A micro servo's wiring space needs closing from below, and its lead needs holding where it comes out. Heights are from the servo's bottom, x from the body's middle.

- The case above ends at z = 3.1, 16.2 x 8.2 mm outside. Inside its edge runs a rebate 15.6 x 7.6 mm, 0.7 mm deep.
- The motor's rear end, 3.9 mm across at x = 4.2, lies at z = 0.7 and must not slip down.
- A circuit board 9.2 x 6.7 mm, centred at x = -2.7, has its underside at z = 3.1 and needs support at its edges. Parts and fine wires hang under it.
- Three 0.8 mm cores side by side leave through the end at x = -8.1, right under the seam. Users tug on them.
- The joint is permanent, keeps out coarse dirt and shows no screws.
- Output is 500,000 a year.

A shallow PA6 tray with 0.6 mm walls does this, moulded with an edge gate on the seam at the motor's end. Its floor lies 0.1 mm under the motor and so backs it if its own fixing slips.

The lip is 15.68 x 7.68 mm, 0.08 mm over the rebate, so it locates by its press. It is 0.6 mm high, which leaves 0.1 mm at the rebate's bottom for glue.

Four ribs, two on each long side, reach 0.5 mm in from the walls and carry the board's edges, leaving the middle free for parts and wires.

The lead lies in a notch 0.65 mm deep and about 2.5 mm wide. Closing the seam squeezes the 0.8 mm cores by a fifth. The case's edge above is only 0.3 mm wide there, so the notch is also glued, and the hold needs a pull test. The lower edge under the lead has a 1.3 mm chamfer.

CAD program (build123d, mm):

```python
"""Bottom cover."""

from build123d import *

LENGTH = 16.2
WIDTH = 8.2
LOW_SEAM = 3.1
WALL = 0.6
DRAFT = 0.5
CORNER_R, EDGE_R = 0.3, 0.2
LEAD_IN, TIP_CHAMFER = 0.15, 0.1
SEAM_TIGHT = 0.08
HEEL = 1.3  # the cover's chamfer under the lead
INNER_L, INNER_W = LENGTH - 2 * WALL, WIDTH - 2 * WALL
LIP_T, LIP_H = 0.3, 0.6
RIB_T, RIB_OUT, RIB_XS = 0.6, 0.5, (-6.0, -0.9)
BOARD_Z = LOW_SEAM
WIRE_D = 0.8
NOTCH_H, NOTCH_DRAFT = 0.65, 5  # pinches the lead by a fifth


def level(z):
    return Plane.XY.offset(z)


def heel_plane(inset=0):
    """The chamfer under the lead, looking into the case."""
    return Plane((HEEL - LENGTH / 2, 0, 0), z_dir=(1, 0, 1)).offset(inset)


def cover_room():
    # The hollow of the bottom cover, round the ribs under the board; its floor backs the motor
    with BuildPart() as room:
        with BuildSketch(level(LOW_SEAM + LIP_H)):
            Rectangle(INNER_L, INNER_W)
        extrude(amount=WALL - LOW_SEAM - LIP_H, taper=DRAFT)
        split(bisect_by=heel_plane(WALL))
        fillet([e for e in room.edges() if e.center().Z < LOW_SEAM], LEAD_IN)
        with BuildSketch(level(BOARD_Z)):
            with Locations(*[(x, side * INNER_W / 2) for x in RIB_XS for side in (-1, 1)]):
                Rectangle(RIB_T, 2 * RIB_OUT)
        extrude(amount=-BOARD_Z, taper=-DRAFT, mode=Mode.SUBTRACT)
    return room.part


def lead_notch():
    """The notch that grips the lead, running a little past both faces of the end wall."""
    with BuildPart(mode=Mode.PRIVATE) as notch:
        with BuildSketch(level(LOW_SEAM - NOTCH_H)):
            with Locations((-LENGTH / 2, 0)):
                Rectangle(2 * (WALL + EDGE_R), 3 * WIRE_D + TIP_CHAMFER)
        extrude(amount=NOTCH_H + LIP_H, taper=-NOTCH_DRAFT)
    return notch.part


with BuildPart() as cover:
    with BuildSketch(level(LOW_SEAM)):
        Rectangle(LENGTH, WIDTH)
    extrude(amount=-LOW_SEAM, taper=DRAFT)
    split(bisect_by=heel_plane())
    fillet([e for e in cover.edges() if e.center().Z < LOW_SEAM - WALL], CORNER_R)
    with BuildSketch(level(LOW_SEAM)):  # lip
        RectangleRounded(INNER_L + 2 * LIP_T + SEAM_TIGHT, INNER_W + 2 * LIP_T + SEAM_TIGHT, EDGE_R)
    extrude(amount=LIP_H)
    chamfer(cover.edges().group_by(Axis.Z)[-1], TIP_CHAMFER)
    add(cover_room(), mode=Mode.SUBTRACT)
    add(lead_notch(), mode=Mode.SUBTRACT)

result = cover.part
```
